- Task: keep a hollow-shaft gearbox at its distance from a bearing, on the shaft that both share.
- Datum: the outer end of the bearing's inner ring, z = 0. That ring is 25 mm in bore and 33.7 mm outside.
- The gearbox's hollow shaft, 25 mm in bore and 45 mm outside, begins at z = 66.2.
- The shaft between them is plain, 24.95 mm, and turns at 35 rpm; the sleeve may turn with it.
- Around it is a stationary bore of 48 mm.
- A washer on the shaft's end leaves the gearbox 0.3 mm of play, so nothing is clamped. The most it sees is the gearmotor's weight, 130 N, if the deck is tilted.
- 20 a year.

With no clamping force, this is a spacer and little more. Its length is what counts: 66.2 mm, faced square at both ends so that it meets both rings evenly.

The outside is 32 mm, which stays within the bearing's 33.7 mm inner ring. Anything wider would gain no contact there. It would not touch the bearing's seal or housing, since the ring's end stands 8.8 mm proud of the housing; the limit is the stationary 48 mm bore, which is over 7 mm away all round. The bore is 26 mm, 1 mm over the shaft, so it slides on by hand past any burr at a keyseat.

That leaves a 3 mm wall with 273 mm² of section. The gearmotor's weight presses it with 0.5 MPa, so S235 is ample. It is sawn off and turned to length, without a screw or a groove, because the parts at its ends keep it in place.

The model, in FreeCAD:

```python
"""Shaft sleeve."""

import FreeCAD as App
import Part
from FreeCAD import Vector

WORM_PILOT_H = 3
SPACER_L = 35
UC205_LENGTH, UC205_SHORT = 34.1, 14.3  # UC insert bearing
OVAL_CENTRE = 16
DECK_W = 956
CHANNEL_W = 66
CHANNEL_T = 5
WEB_Y = DECK_W / 2 - CHANNEL_W
GEARBOX_PLATE_T = 8
FLANGE_GAP = 1
HOLLOW_SHAFT_Y = DECK_W / 2 + FLANGE_GAP + GEARBOX_PLATE_T + SPACER_L - WORM_PILOT_H
SLEEVE_D, SLEEVE_WALL = 32, 3  # it and the end washer keep the gearbox in its place on the shaft
SLEEVE_L = HOLLOW_SHAFT_Y - (WEB_Y + CHANNEL_T + OVAL_CENTRE - UC205_SHORT + UC205_LENGTH)

sleeve = Part.makeCylinder(SLEEVE_D / 2, SLEEVE_L)
sleeve = sleeve.cut(Part.makeCylinder(SLEEVE_D / 2 - SLEEVE_WALL, SLEEVE_L + 2, Vector(0, 0, -1)))

result = sleeve
Part.show(result)
```
